Four long screws hold a motor together: front cap, steel stack, rear cap. Distances run from the face under the screw's head.

The screw passes a 4.5 mm hole for 8 mm and a 4.3 mm hole for the next 112 mm. It then enters an M4 x 0.7 thread in cast aluminium, which starts at 132.5 mm and ends at the motor's rear face at 141 mm. Nothing may stand out there. The head sits in a pocket 8.6 mm wide and 9 mm deep, and is driven from the front.

Friction at a mean radius of 43 mm, with a coefficient of 0.15, must hold the motor's 8.6 N m with at least threefold reserve. Indoor use, some moisture. That makes 80,000 screws a year.

Friction needs 8.6 / (0.15 x 0.043) = 1,330 N in all, so threefold reserve asks for 1,000 N a screw. Tightened with 1 N m, an M4 gives 1 / (0.2 x 0.004) = 1,250 N. On the thread's 8.8 mm² that is 142 MPa, which cold-worked C10C carries.

Standard M4 screws don't come this long. At 80,000 a year, heading to order pays: the head is upset with its socket, and the thread is rolled. Zinc, 5 µm thick, protects it.

The screw is 140 mm long under the head. It engages 7.5 mm of thread and ends 1 mm inside the rear face. Only the last 16 mm are threaded. The shank is 3.9 mm and passes the stack's holes with 0.4 mm to spare. The head, 7 mm across and 4 mm high, stays 5 mm below the pocket's mouth and takes a 3 mm key.

CAD program (CadQuery, mm):

```python
"""Tie screw. Longer than standard screws come: a socket head as ISO 4762 for a key of 3, and M4 on the last 16."""

import math

import cadquery as cq

TIE_D = 4
TIE_LENGTH = 140
TIE_ROLLED = 16
TIE_SHANK = 3.9
TIE_HEAD, TIE_HEAD_H, TIE_HEAD_EDGE, TIE_KEY, TIE_SOCKET = 7, 4, 0.4, 3.05, 2.2  # ISO 4762 M4

head = cq.Workplane("XY").circle(TIE_HEAD / 2).extrude(TIE_HEAD_H).faces(">Z").edges().chamfer(TIE_HEAD_EDGE)
shank = cq.Workplane("XY").circle(TIE_SHANK / 2).extrude(-(TIE_LENGTH - TIE_ROLLED))
rolled = (
    cq.Workplane("XY", origin=(0, 0, -TIE_LENGTH))
    .circle(TIE_D / 2)
    .extrude(TIE_ROLLED)
    .faces("<Z")
    .edges()
    .chamfer(0.4)
)
socket = (
    cq.Workplane("XY", origin=(0, 0, TIE_HEAD_H))
    .polygon(6, TIE_KEY / math.cos(math.pi / 6))
    .extrude(-TIE_SOCKET)
)

screw = head.union(shank).union(rolled).cut(socket)

result = screw
```
